- The job: the end of a prosthetic index finger. It presses on what the hand holds, and the closing cord ends in it.
- Datum: the joint axis; x along the fingertip, z to the back.
- Next segment: its end face is 17 mm wide and 15.5 high, centred 1 mm above the axis, and stops 0.6 mm behind it. It stands square to a line that rises 11° from x, and below the axis it falls back from that square at 22.8°.
- Rubber hinge, 10 mm wide, on a line that rises 11° from x: a 4.6 mm bead, 4.9 ahead of the axis and 1.2 above, on a 2.1 mm web.
- The joint closes 45° and must stop there.
- A braided cord of 0.7 mm arrives through a 3 mm bore, whose middle lies 3.5 mm under the axis; the taut cord itself lies 4.65 mm under it. It carries 68 N, or 340 N if the other digits take none.
- The wearer wants a natural look, with a nail.
- Fifty a year, no two wearers alike in size.

A sculpted shape in a new size each time suits filament printing in PLA. It stands on its joint, which keeps supports off nail and pad.

The main question is how to hold the cord. A knot pulled against a small hole would load a thin edge. Instead the 3 mm bore forks into two 2 mm holes, which pass round a solid post and meet in a groove at the end of the pad. The cord loops round the post, and its knot hides in the bore. The post is 4 mm wide with about 17.8 mm² of section. At 68 N that is 4 MPa even if one of its two ends took everything, and 19 MPa at 340 N.

The bead slides into a keyhole from the thumb side, past a small catch. Under the axis a face sloped at 22.8° meets its neighbour's at full bend. The bore turns out over a lip of 2 mm radius, to spare the cord. A fold 1 mm wide beside the nail sets it off from the skin.

The model, in FreeCAD:

```python
"""Index finger tip. The origin is the middle of the finger at its root; the joint axis lies at x 0.19, z -0.98."""

import math
import FreeCAD as App
import Part
from FreeCAD import Vector

length, width, height = 25.5, 17, 15.5
curl = 22
SLIMMEST = 13  # height of the slimmest fingertip
FINGER_RANGE = 45
BORE_UNDER = 3.5  # the bore's middle line under the joint axis
JOINT_GAP = 1.2  # between the segments, on the back
EDGE_R = 1.2
OCTAGON = [(-0.56, -1.02), (0.56, -1.02), (1.02, -0.56), (1.02, 0.56), (0.56, 1.02), (-0.56, 1.02), (-1.02, 0.56), (-1.02, -0.56)]  # poles of a digit's section
TIP_RINGS = [(0.2, 1, 1, 0), (0.5, 1.02, 0.96, 0), (0.8, 0.96, 0.82, 0.03), (0.99, 0.5, 0.42, 0.08), (1, 0.1, 0.08, 0.08)]  # along, wide, high, raised: shares of the tip
NAIL_FROM, NAIL_TO, NAIL_WIDE, NAIL_CORNER = 0.47, 0.91, 0.62, 0.25  # shares of the tip
FOLD_FROM, FOLD_W = 0.12, 1  # the fold round a nail: where the hollow behind it begins, as a share, and its width beside it
FOLD_DEPTHS = (-1, -0.5, 1.5, 0.5, 0.5, 0.5)  # under the skin, ring by ring
FINGER_SINK = 0.4  # axis under the middle: a share of what a finger is higher than the slimmest
WEDGE_PLAY = 0.3  # degrees on each stop face, for the steps of the layers
BEAD, WEB, HINGE_WIDTH, REACH, LIFT, FREE = 4.6, 2.1, 10, 4.9, 1.2, 2.7  # 64 N mm/rad: a fingertip closes last, after knuckle and middle joint
HINGE_ROOT_R = 0.6  # between web and bead
HINGE_GRIP, SLIT_PLAY, SLIT_FLARE = 0.1, 0.3, 22  # a bead is snug in its seat, a web loose in its slit, and the slit opens toward the joint
HINGE_PLAY = 0.2
BARB, BARB_LAND, BARB_RAMP = 0.35, 0.5, 0.7  # a catch in each open keyhole, behind which the bead snaps
BARB_ARC = 120  # it runs so far round the seat's back from its floor, where the wall is thick
EASE_L = 4  # across from the catch the mouth is eased, so far in: the bead steps aside there, and spares the thin lip over it
CHANNEL_D = 3
LIP_R, LIP_PAST = 2, 10  # every lip that a cord runs over is round: a segment's bore turns out through its face, and so many degrees on
KNOT_AT, KNOT_UNDER = 0.45, 0.25  # the fork, as shares of the tip
LOOP_D, POST_D, POST_NOSE = 2, 4, 1  # the bore runs on until the post between the holes is as thick as its nose
FINGER_LOOP = (0.9, 0.22)  # the groove, likewise
THROUGH = 30  # half the length of a cut that passes right through a digit


def pos(x=0, y=0, z=0):
    return App.Placement(Vector(x, y, z), App.Rotation())


def ring(poles):
    """A smooth closed curve inside its poles."""
    curve = Part.BSplineCurve()
    curve.buildFromPolesMultsKnots(poles, [1] * (len(poles) + 1), list(range(len(poles) + 1)), True, 3)
    return Part.Wire([curve.toShape()])


def sculpt(rings, per_span=4):
    """A smooth solid inside rings of poles; the first and last are flat, and are its ends."""
    spans = len(rings) - 3
    rails = []
    for poles in zip(*rings):
        rail = Part.BSplineCurve()
        rail.buildFromPolesMultsKnots(list(poles), [4] + [1] * (spans - 1) + [4], list(range(spans + 1)), False, 3)
        rails.append(rail)
    sections = [ring([rail.value(k / per_span) for rail in rails]) for k in range(spans * per_span + 1)]
    return Part.makeLoft(sections, True, False, False, 8)


def oval(place, width, height):
    return [place.multVec(Vector(0, y * width / 2, z * height / 2)) for y, z in OCTAGON]


def rounded_block(right, size_x, size_y, radius):
    """An upright block with round corners, which ends at x = right."""
    block = Part.makeBox(size_x, size_y, height, Vector(right - size_x, -size_y / 2, height / 8))
    return block.makeFillet(radius, [e for e in block.Edges if e.BoundBox.ZLength > height / 2])


def across(outline, half=THROUGH):
    """A side outline, drawn right across a joint."""
    points = [Vector(x, half, z) for x, z in outline]
    return Part.Face(Part.makePolygon(points + points[:1])).extrude(Vector(0, -2 * half, 0))


def dog_bone(radius, web, y):
    """The section of one half of a hinge."""
    seat = Vector(REACH, y, LIFT)
    rise = web / 2 + HINGE_ROOT_R - LIFT
    root = Vector(REACH - math.sqrt((radius + HINGE_ROOT_R) ** 2 - rise ** 2), y, web / 2 + HINGE_ROOT_R)
    touch = seat + (root - seat) * (radius / (radius + HINGE_ROOT_R))
    middle = root + ((seat - root).normalize() + Vector(0, 0, -1)).normalize() * HINGE_ROOT_R
    foot = root - Vector(0, 0, HINGE_ROOT_R)
    bottom = seat - Vector(0, 0, radius)
    low, corner, high = Vector(0, y, -web / 2), Vector(REACH, y, -web / 2), Vector(0, y, web / 2)
    return Part.Face(Part.Wire([
        Part.makeLine(low, corner),
        Part.makeLine(corner, bottom),
        Part.Arc(bottom, seat + Vector(radius, 0, 0), touch).toShape(),
        Part.Arc(touch, middle, foot).toShape(),
        Part.makeLine(foot, high),
        Part.makeLine(high, low),
    ]))


def keyhole():
    """The slot for one bead, ahead of the joint and open to -y."""
    half = HINGE_WIDTH / 2 + HINGE_PLAY
    radius, web = (BEAD - HINGE_GRIP) / 2, WEB + SLIT_PLAY
    slot = dog_bone(radius, web, half).extrude(Vector(0, -THROUGH, 0))

    # the catch; its ramp runs on to the shoulder, as the eased mouth takes the land's inside away
    seat = Vector(REACH, 0, LIFT)
    barb = [(radius - BARB - BARB_LAND * BARB / BARB_RAMP, half), (radius + BARB, half + BARB_LAND + 2 * BARB_RAMP), (radius + BARB, half)]
    points = [seat + Vector(0, -y, -r) for r, y in barb]
    slot = slot.cut(Part.Face(Part.makePolygon(points + points[:1])).revolve(seat, Vector(0, -1, 0), BARB_ARC))

    # the eased mouth, set off from the middle of the catch
    turn = math.radians(BARB_ARC / 2)
    eased = seat - Vector(math.sin(turn), 0, -math.cos(turn)) * BARB
    cone = Part.makeCone(radius - 2 * BARB, radius, 2 * EASE_L, eased + Vector(0, 2 * EASE_L - half, 0), Vector(0, -1, 0))
    mouth = Part.makeCylinder(radius, THROUGH / 2 - half, eased + Vector(0, -half, 0), Vector(0, -1, 0))
    slot = slot.fuse(cone.fuse(mouth)).removeSplitter()

    # the mouth of the slit, which lets the web bend in an arc
    wide = web / 2 + 2 * FREE * math.tan(math.radians(SLIT_FLARE))
    flare = across([(FREE, 0), (FREE, -web / 2), (-FREE, -wide), (-FREE, 0)], half)
    return slot.fuse(flare).removeSplitter()


def tube(edges, d=CHANNEL_D):
    """A cord's bore or channel."""
    first = edges[0]
    circle = Part.makeCircle(d / 2, first.valueAt(first.FirstParameter), first.tangentAt(first.FirstParameter))
    return Part.Wire(edges).makePipeShell([Part.Wire([circle])], True, False)


def bore(outside, corner, nose):
    """A bore through a segment, straight between its turns."""
    radius = LIP_R + CHANNEL_D / 2
    back, ahead = (outside - corner).normalize(), (nose - corner).normalize()
    half = back.getAngle(ahead) / 2
    inward = (back + ahead).normalize()
    start, end = (corner + way * (radius / math.tan(half)) for way in (back, ahead))
    middle = corner + inward * (radius / math.sin(half) - radius)
    return tube([Part.makeLine(outside, start), Part.Arc(start, middle, end).toShape(), Part.makeLine(end, nose)])


# The joint at the root, which halves the curl
sink = FINGER_SINK * (height - SLIMMEST)
near = App.Placement(Vector(0, 0, 0), App.Rotation(Vector(0, 1, 0), -curl / 2)) * pos(0, 0, -sink)
stop = FINGER_RANGE / 2 + WEDGE_PLAY  # the slope of the notch's stop faces, which close at the end of the joint's range

rings = [oval(near * pos(JOINT_GAP / 2, 0, sink), width, height)]
rings += [oval(pos(along * length, 0, raised * height), wide * width, high * height) for along, wide, high, raised in TIP_RINGS]

# The fold round the nail
fold = rounded_block(NAIL_TO * length + FOLD_W, (NAIL_TO - FOLD_FROM) * length + FOLD_W, NAIL_WIDE * width + 2 * FOLD_W, NAIL_CORNER * width + FOLD_W)
fold = fold.cut(rounded_block(NAIL_TO * length, (NAIL_TO - NAIL_FROM) * length, NAIL_WIDE * width, NAIL_CORNER * width))
fold = fold.cut(sculpt([[pole - Vector(0, 0, depth) for pole in poles] for poles, depth in zip(rings, FOLD_DEPTHS)]))

# The wedge on the palm side that lets the joint close
notch_half = THROUGH * math.tan(math.radians(stop))
notch = across([(0, 0), (-notch_half, -THROUGH), (notch_half, -THROUGH)])

# The corner of the bore's middle line at the lip, and a point outside the face
radius, turn = LIP_R + CHANNEL_D / 2, math.radians(stop + LIP_PAST)
depth = BORE_UNDER + radius
corner = Vector(depth * math.tan(math.radians(stop)) - radius * math.tan(turn / 2), 0, -BORE_UNDER)
outside = corner + Vector(-math.cos(turn), 0, -math.sin(turn)) * (radius + 1)
corner, outside = near.multVec(corner), near.multVec(outside)

# The loop's way: from the fork to the post's flank, round the post, and back
fork = Vector(KNOT_AT * length, 0, -KNOT_UNDER * height)
groove = Vector(FINGER_LOOP[0] * length, 0, -FINGER_LOOP[1] * height)
post_radius = (POST_D + LOOP_D) / 2
ahead, reach = (groove - fork).normalize(), (groove - fork).Length - post_radius
spread = math.asin(post_radius / reach)
left, right = (fork + (ahead * math.cos(spread) + Vector(0, side * math.sin(spread), 0)) * (reach * math.cos(spread)) for side in (-1, 1))
loop = [Part.makeLine(fork, left), Part.Arc(left, groove, right).toShape(), Part.makeLine(right, fork)]
nose = fork + ((left + right) * 0.5 - fork) * ((LOOP_D + POST_NOSE) / (left - right).Length)

tip = sculpt(rings)
root_face = min([f for f in tip.Faces if isinstance(f.Surface, Part.Plane)], key=lambda f: f.CenterOfMass.x)
tip = tip.makeFillet(EDGE_R, root_face.Edges)
tip = tip.cut(fold)
tip = tip.cut(notch.transformed(near.toMatrix()))
tip = tip.cut(keyhole().transformed(near.toMatrix()))
tip = tip.cut(bore(outside, corner, nose))
tip = tip.cut([tube([leg], LOOP_D) for leg in loop])

result = tip
Part.show(result)
```
